- Needed: 150 a year.
- Closes the top of a diffusion pump's jet stack and turns the rising vapour into the uppermost ring jet, down and outward.
- Datum: the stack's axis, and the top of the chimney's lip below.
- The lip has an outside radius of 48 and an edge rounded by 6. Three spacers stand on it at radius 34, 120° apart, 10 high, with pegs of 5 reaching 6 further.
- A shank of 16 passes down through the middle. Round it a spring, 21 inside and 25 outside, presses on the cap with up to 60 N.
- A shoulder of 20 on the shank must catch the cap if the stack lifts.
- A cooled hood surrounds it. Stay within a radius of 65 and 25 above the lip.
- Throat: 4 to 5 wide. Vacuum and oil vapour, up to 240 °C.

The cap needs a flat top for the spring and a skirt for the jet, both round, so it is spun from 2 mm aluminium 3003 in one shallow shape.

The flat rests on the three spacers. At a radius of 47 it turns down into a skirt that drops 32 and spreads by 14. Against the rounded lip this leaves a throat of 4.4, and the passage then widens outward. The rim ends near a radius of 62, inside the limit of 65.

The middle hole is 17. The shank of 16 passes with play, but the shoulder of 20 cannot, so a lifted stack is caught. The spring sits on the flat just outside the hole.

Three holes of 5.5 take the spacers' pegs. The pegs stand 4 above the cap, far enough out to miss the spring.

The part in CadQuery (millimetres):

```python
"""Jet cap. Its z = 0 is the middle of the flat's wall, 11 above the top of the chimney's lip."""

from math import atan2, cos, radians, sin, tan
import cadquery as cq


def polar(radius, angle):
    return (radius * cos(radians(angle)), radius * sin(radians(angle)))


JET_T = 2
JET_FILLET = 5
SKIRT_OUT = 14
SKIRT_DROP = 32
JETS = [(187, 448), (157, 640), (121, 830), (47, 1068)]  # radius and height of each chimney's lip
PEG_HOLE = 5.5
SPACER_IN = 13
COUPLING_D = 16


def folded(middle, t, radius):
    """The section of a sheet along its middle line: a level run, a bend and a sloping skirt."""
    (x0, z0), (x1, z1), (x2, z2) = middle
    turn = atan2(z1 - z2, x2 - x1)
    cx, cz = x1 - radius * tan(turn / 2), z1 - radius  # centre of the bend

    def on_bend(r, angle):
        return (cx + r * sin(angle), cz + r * cos(angle))

    outer, inner = radius + t / 2, radius - t / 2
    dx, dz = t / 2 * sin(turn), t / 2 * cos(turn)
    return (
        cq.Workplane("XZ")
        .moveTo(x0, z0 + t / 2)
        .lineTo(*on_bend(outer, 0))
        .threePointArc(on_bend(outer, turn / 2), on_bend(outer, turn))
        .lineTo(x2 + dx, z2 + dz)
        .lineTo(x2 - dx, z2 - dz)
        .lineTo(*on_bend(inner, turn))
        .threePointArc(on_bend(inner, turn / 2), on_bend(inner, 0))
        .lineTo(x0, z0 - t / 2)
        .close()
    )


def skirt_line(radius, z):
    return [(radius, z), (radius + SKIRT_OUT, z - SKIRT_DROP)]


CAP_LINE = [(COUPLING_D / 2 + 0.5, 0), *skirt_line(JETS[-1][0], 0)]


def spacer_places(n):
    """The three spacers on lip n."""
    return [polar(JETS[n][0] - SPACER_IN, a) for a in (0, 120, 240)]


pegs = spacer_places(3)

piece = folded(CAP_LINE, JET_T, JET_FILLET).revolve(360, (0, 0), (0, 1))
holes = cq.Workplane("XY").pushPoints(pegs).circle(PEG_HOLE / 2).extrude(JET_T, both=True)

result = piece.cut(holes)
```
